Two brackets hang a PDU between the front posts of a 19 inch rack; 8,000 a year.

Datum: the case's end face; y from the outlet face, z from mid-height. The case is 443.7 wide and 112 deep, and the bracket's outer face has to be flush with its back, at y = 112. The posts bear on the inner face.

- Case: four M4 threads at y = 36 and 86.8, z = ±25.4. Their M4 x 6 screws have undercut 90° countersunk heads, 7.4 wide and 1.4 high, with teeth under them.
- Rack: EIA-310, 2U. 482.6 overall, panel height 88.1, hole columns 465.1 apart, holes at z = ±6.35, ±22.23 and ±38.1, up to 1.6 out of place sideways. M6 screws, two per bracket.
- The posts leave 450 between them.

The unit weighs 3.5 kg, with its centre at about y = 56. A plug pushed in with 60 N near one end tries to lift that bracket off its post. The bracket must be earthed through its screws. Indoor air.

An angle does the job: a leg along the case and an ear across the post. In 1.5 mm galvanised steel the unit measures 446.7 between the posts, which leaves 1.65 a side. A raised M4 head would not pass there, so the four holes are countersunk.

The ear reaches 19.45 from the case. Weight puts about 13 N on a rack screw (34 N x 56 / 76.2 / 2) and a hard push another 30. At 8 mm from the bend, over a strip 20 wide, that is 43 x 8 / 7.5 = 46 MPa, which is low for this steel.

The six slots are 10 x 6.8, so an M6 screw has 2 mm of play either way for the 1.6 mm error. They start 2.95 from the bend, about two thicknesses, to stay in shape.

The leg is 84 long, enough to hold both screw columns. Free corners are rounded to 3 for the technician's hands. The part is blanked in a small die, bent once and powder coated. The coat insulates, so the teeth under the case screws' heads have to cut through it in the countersinks to earth the bracket; plain screws won't do.

The model, in CadQuery:

```python
"""Rack bracket."""

import cadquery as cq

WIDTH = 443.7
DEPTH = 112
END = WIDTH / 2
END_YS, BRACKET_ZS = (36, 86.8), (-25.4, 25.4)
SCREW_HEAD, SCREW_CONE, SCREW_HOLE = 7.4, 90, 5.2
RACK_WIDTH, RACK_HOLES, RACK_HEIGHT = 482.6, 465.1, 88.1
RACK_ZS, RACK_SLOT = [side * z for side in (-1, 1) for z in (6.35, 22.23, 38.1)], (10, 6.8)
BRACKET_T, BRACKET_R, BRACKET_LEG, BRACKET_CORNER = 1.5, 1.25, 84, 3
BRACKET_SECTION = [
    (0, DEPTH - BRACKET_LEG),
    (0, DEPTH),
    (RACK_WIDTH / 2 - END, DEPTH),
    (RACK_WIDTH / 2 - END, DEPTH - BRACKET_T),
    (BRACKET_T, DEPTH - BRACKET_T),
    (BRACKET_T, DEPTH - BRACKET_LEG),
]
BRACKET_SCREWS = [(y, z) for y in END_YS for z in BRACKET_ZS]

result = (
    cq.Workplane("XY")
    .polyline(BRACKET_SECTION)
    .close()
    .extrude(RACK_HEIGHT / 2, both=True)
    # bend, outside and inside
    .edges(cq.selectors.NearestToPointSelector((0, DEPTH, 0)))
    .fillet(BRACKET_R + BRACKET_T)
    .edges(cq.selectors.NearestToPointSelector((BRACKET_T, DEPTH - BRACKET_T, 0)))
    .fillet(BRACKET_R)
    # free corners of both legs
    .edges("(|Y and >X) or (|X and <Y)")
    .fillet(BRACKET_CORNER)
    # rack slots
    .copyWorkplane(cq.Workplane("XZ", origin=(0, DEPTH, 0)))
    .pushPoints([(RACK_HOLES / 2 - END, z) for z in RACK_ZS])
    .slot2D(*RACK_SLOT)
    .cutBlind(BRACKET_T)
    # countersunk screw holes
    .copyWorkplane(cq.Workplane("YZ", origin=(BRACKET_T, 0, 0)))
    .pushPoints(BRACKET_SCREWS)
    .cskHole(SCREW_HOLE, SCREW_HEAD, SCREW_CONE)
)
```
